The outer joint of each finger in a prosthetic hand turns on this piece, through up to 103° in a grip; 800 are needed a year. Measured from the finger's mid-plane, a 6.4 mm wide aluminium tongue sits in a fork with a 6.8 mm slot, both are bored 2.5 mm, and the fork's outer cheeks have round seats 3.5 mm across at ±5.5 mm. The joint carries about 300 N, mostly pull from the finger's linkage, and has to come apart from outside for service, with nothing standing far out of the cheeks.

A plain pressed pin would have to be driven out through thin aluminium cheeks. I make a hollow axle, closed by a small pan-head screw at each end.

It is 11 mm long, just the distance between the seats, so the M1.6 heads stop on its end faces and can squeeze the fork only by what the axle falls short. Kept under 0.2 mm, that leaves at least half of the tongue's 0.4 mm side play, and the joint stays free. At 2.47 mm it runs in the 2.5 mm bores. Pressure in the tongue is 300 ÷ (2.5 × 6.4) ≈ 19 MPa.

The bore has to be small, since the axle bends between the cheeks: about 430 N mm on a 2.47 mm tube with a 1.25 mm hole gives some 310 MPa. Quenched and tempered 42CrMo4 bears that, and nickel plating keeps off rust.

The threads are 4 mm deep from each end. The piece is turned from bar and tapped at both ends.

The part in FreeCAD (millimetres):

```python
"""Middle axle."""

import FreeCAD as App
import Part
from FreeCAD import Vector

COARSE = {1.6: 0.35, 2: 0.4, 2.5: 0.45, 3: 0.5}  # ISO metric pitches
RUN = 0.03
MIDDLE_AXLE = (2.5, 11, 1.6)
AXLE_THREAD = 2.5  # deep, in diameters
X = Vector(1, 0, 0)


def rod(start, direction, diameter, length):
    return Part.makeCylinder(diameter / 2, length, start, direction)


def sleeve(x0, x1, outside, inside, edge=0.2):
    """A ring about X with broken outer edges."""
    body = rod(Vector(x0, 0, 0), X, outside, x1 - x0)
    rims = [e for e in body.Edges if isinstance(e.Curve, Part.Circle)]
    body = body.makeChamfer(edge, rims)
    return body.cut(rod(Vector(x0, 0, 0), X, inside, x1 - x0))


def axle(diameter, length, thread):
    tube = sleeve(-length / 2, length / 2, diameter - RUN, thread - COARSE[thread], 0.1)
    for side in (1, -1):
        tube = tube.cut(rod(Vector(side * length / 2, 0, 0), Vector(-side, 0, 0), thread, AXLE_THREAD * thread))
    return tube


result = axle(*MIDDLE_AXLE)
Part.show(result)
```
